The trailer's front spine needs a level tie to the load floor's first cross beam. This is the left tie; its opposite number shares the load.

Datum: x left from the middle, y rearward from the front axle, z from the ground. The spine's side carries the tower's 3 mm sheet, whose outer face is at x 83; six M6 holes go through both at y 190, 280 and 370, z 175 and 204. The beam's underside is at z 222, from y 410 to 440, out to x 390. The steered tyre sweeps a radius of 270 mm about x 385, y 0. Nothing may hang below z 154.

Forcing the drawbar against its side stop gives 280 N m about the upright axis, half of it yours; a fast bend adds 0.4 kN sideways. A 1.5 kg brake resistor also stands on top, held by M5 screws at x 116 and 364, y 355. Road spray. 30 a year.

The loads are level, so a level plate takes them in its own plane. I use 3 mm 5052-H32, laser-cut, with one flange folded down against the spine.

The flange is 60 deep and ends at z = 162, so both rows of bolts fit and nothing hangs too low. The plate lies under the beam and takes six stainless rivets, 50 apart. For 140 N m, the outermost carries 140 000 x 125 / 43 750 = 400 N. The bend's 0.4 kN comes in at the front axle, 425 mm ahead of the rivets. If this tie took all of it, that would add 170 N m, or 486 N on the outermost rivet, and 67 N across. Together that makes 0.9 kN, which is still little for a stainless 4.8 mm rivet.

The front edge runs slantwise, from x 105, y 170 to x 385, y 320. That line passes 282 mm from the wheel's steering axis, 12 clear of the tyre, and leaves the plate widest at the beam.

The resistor's screws go into clinch nuts, set in two 6.4 mm holes, so it can be changed from above.

The model, in build123d:

```python
"""Spine gusset left."""

import math
from functools import cache
from build123d import *

SKIN = 2
REAR = 1700
NOTCH_FRONT = 410
SILL_LOW = 222
RIVET_HOLE = 5.1
BEAM = 30
FRONT_BEAM_Y = NOTCH_FRONT + BEAM / 2
THICK = 3
CLIP_REACH = 13
HOSE_X = 370
EAR = 9
RESISTOR = (230, 50, 80)
RESISTOR_AT = (240, 355)
SPINE_W = 160
SPINE_REAR = NOTCH_FRONT - SKIN
GUSSET_FRONT, GUSSET_TIP, GUSSET_FLANGE = 170, (385, 320), 60  # clear of the steered tyre
GUSSET_BOLTS = [(y, z) for y in (190, 280, 370) for z in (175, 204)]
GUSSET_RIVET_XS = [HOSE_X - CLIP_REACH - 50 * k for k in range(6)]
MAX_Z = (Align.CENTER, Align.CENTER, Align.MAX)
X = Vector(1, 0, 0)
Z = Vector(0, 0, 1)


def holes(plane, points, d, depth=None):
    """Holes in the piece being built, at points of a plane: right through, or to a depth behind the plane."""
    with Locations(*[plane.location * Pos(*p) for p in points]):
        Cylinder(d / 2, depth or 2 * REAR + 100, align=MAX_Z if depth else Align.CENTER, mode=Mode.SUBTRACT)


def flange(a, b, out, up, height, t, angle=90, inside=None):
    """An edge flange from a to b, on the face that it bends toward. Its inside radius is t unless given; height is over all."""
    a, b, inside = Vector(a), Vector(b), inside or t
    ray = lambda deg: out * math.sin(math.radians(deg)) - up * math.cos(math.radians(deg))
    inner, outer = ([a + up * inside + ray(angle * k / 2) * r for k in range(3)] for r in (inside, inside + t))
    leg = ray(angle + 90) * (height - inside - t)
    corners = [outer[2], outer[2] + leg, inner[2] + leg, inner[2]]
    edges = [Edge.make_three_point_arc(*outer), *map(Edge.make_line, corners, corners[1:]), Edge.make_three_point_arc(*inner), Edge.make_line(inner[0], outer[0])]
    return Solid.extrude(Face(Wire(edges)), b - a)


def rounded(points, radius):
    """A polygon with round corners; a third number in a point is that corner's own radius."""
    face = Face(Wire.make_polygon([p[:2] for p in points]))
    for p in points:
        if r := p[2] if len(p) > 2 else radius:
            face = face.fillet_2d(r, [face.vertices().sort_by_distance(p[:2])[0]])
    return face if face.normal_at().Z > 0 else -face


RESISTOR_SCREWS = [(RESISTOR_AT[0] + d * (RESISTOR[0] / 2 + EAR), RESISTOR_AT[1]) for d in (-1, 1)]


@cache
def make_spine_gusset_left():
    # Ties the spine to the underside of the floor's front beam, against side force and the drawbar's yaw stop; it also carries a brake resistor
    root, rear, low = SPINE_W / 2 + 3 * THICK, NOTCH_FRONT + BEAM, SILL_LOW - THICK
    outline = rounded([(root, GUSSET_FRONT, 0), (root + 16, GUSSET_FRONT), GUSSET_TIP, (GUSSET_TIP[0], rear), (root, rear)], 6)
    with BuildPart() as gusset:
        extrude(Plane.XY.offset(low) * outline, THICK)
        add(flange((root, GUSSET_FRONT, low), (root, SPINE_REAR - 8, low), -X, -Z, GUSSET_FLANGE, THICK))
        holes(Plane.YZ, GUSSET_BOLTS, 6.6)
        holes(Plane.XY, [(x, FRONT_BEAM_Y) for x in GUSSET_RIVET_XS], RIVET_HOLE)
        holes(Plane.XY, RESISTOR_SCREWS, 6.4)
    return gusset.part


result = make_spine_gusset_left()
```
